- Brings the oil drain of a gearbox out to where a can fits under it. The gearbox sits deep in a machine's drive cabinet, behind belts.
- Distances count from the face of the gearbox's drain port, level and toward the cabinet door.
- Port: M16 x 1.5, 14 mm through the wall, on a flat boss 30 mm across.
- Belts, pulleys and their bolts fill the cabinet from 41 to 119 mm, beside the pipe. The door opening is at 216 mm.
- The outer end takes a drain plug M16 x 1.5 with a 10 mm thread and an 8 mm head.
- Room: 22 mm around the pipe's axis as far as 119 mm. From there to the door the cabinet is open above and below the pipe, for spanners.
- 4.5 litres of ISO VG 150 oil run out by their own weight, once a year. The pipe must stay put when the plug is loosened, and be tightened from the door.
- Volume: 40 a year.

Oil drained at the port itself would run down behind the belts, so the plug has to move outward.
- The pipe is 170 mm long. Its end lies 51 mm beyond the last pulley bolt, and the plug's head stays 38 mm inside the door opening.
- It is turned from 25 mm S235 bar and zinc-plated. One solid piece has both threads, with no joint between them that could leak.
- The 25 mm body forms a shoulder that seats on the port's boss. The stud is 13 mm long and ends 1 mm short of the inside of the wall. Bare shoulder and straight thread are not oil-tight, so the stud is set in thread sealant of medium strength, which also helps to hold the pipe when the plug is loosened.
- The bore is 9 mm. At the thread's relief, 13.8 mm across, that leaves a wall of 2.4 mm.
- The outer end is threaded 12 mm deep for the 10 mm plug.
- Two flats, 22 mm apart and 16 mm long, lie at that end. A spanner reaches them from the door, and holds the pipe while another turns the plug.

The part in FreeCAD (millimetres):

```python
"""Drain pipe. M16 x 1.5 at both ends; it brings the drain plug past belts and motor to the door, where a can fits under it.

It lies level in the machine. Here it stands on its Z axis, with the port's face at z = 0 and the door's end up.
"""

import FreeCAD as App
import Part
from FreeCAD import Vector

SIDES = (-1, 1)
PORT_D = 16
PORT_PITCH = 1.5
DRAIN_PIPE_L, DRAIN_PIPE_D, DRAIN_PIPE_BORE, DRAIN_STUD_L, DRAIN_THREAD_L, DRAIN_FLATS, DRAIN_FLAT_L = 170, 25, 9, 13, 12, 22, 16
RUN_OUT_W = 3.5
EDGE, CORNER = 1, 0.5


def drill(shape, d, depth):
    return shape.cut(Part.makeCylinder(d / 2, depth, Vector(0, 0, DRAIN_PIPE_L - depth)))


def half_section(*points):
    """A turned shape by its (radius, z) corners."""
    corners = [Vector(r, 0, z) for r, z in points]
    return Part.Face(Part.makePolygon(corners + corners[:1]))


def run_out_d(m, pitch):
    """The floor of a thread's relief, DIN 76."""
    return round(m - 1.5 * pitch, 1)


def drain_pipe_blank():
    port_r, pipe_r = PORT_D / 2, DRAIN_PIPE_D / 2
    run_out_r = run_out_d(PORT_D, PORT_PITCH) / 2
    profile = half_section(
        (0, -DRAIN_STUD_L),
        (port_r - EDGE, -DRAIN_STUD_L),
        (port_r, -DRAIN_STUD_L + EDGE),
        (port_r, -RUN_OUT_W - CORNER),
        (port_r - CORNER, -RUN_OUT_W),
        (run_out_r, -RUN_OUT_W),
        (run_out_r, 0),
        (pipe_r - CORNER, 0),
        (pipe_r, CORNER),
        (pipe_r, DRAIN_PIPE_L - EDGE),
        (pipe_r - EDGE, DRAIN_PIPE_L),
        (0, DRAIN_PIPE_L),
    )
    blank = profile.revolve(Vector(0, 0, 0), Vector(0, 0, 1), 360)
    blank = drill(blank, DRAIN_PIPE_BORE, DRAIN_PIPE_L + DRAIN_STUD_L + 1)
    blank = drill(blank, PORT_D - PORT_PITCH, DRAIN_THREAD_L + 2 * PORT_PITCH)
    return drill(blank, PORT_D, DRAIN_THREAD_L)


pipe = drain_pipe_blank()
for s in SIDES:
    x = min(s * DRAIN_FLATS / 2, s * DRAIN_PIPE_D)
    pipe = pipe.cut(Part.makeBox(
        DRAIN_PIPE_D - DRAIN_FLATS / 2, 2 * DRAIN_PIPE_D, DRAIN_FLAT_L,
        Vector(x, -DRAIN_PIPE_D, DRAIN_PIPE_L - DRAIN_FLAT_L)))

result = pipe
Part.show(result)
```
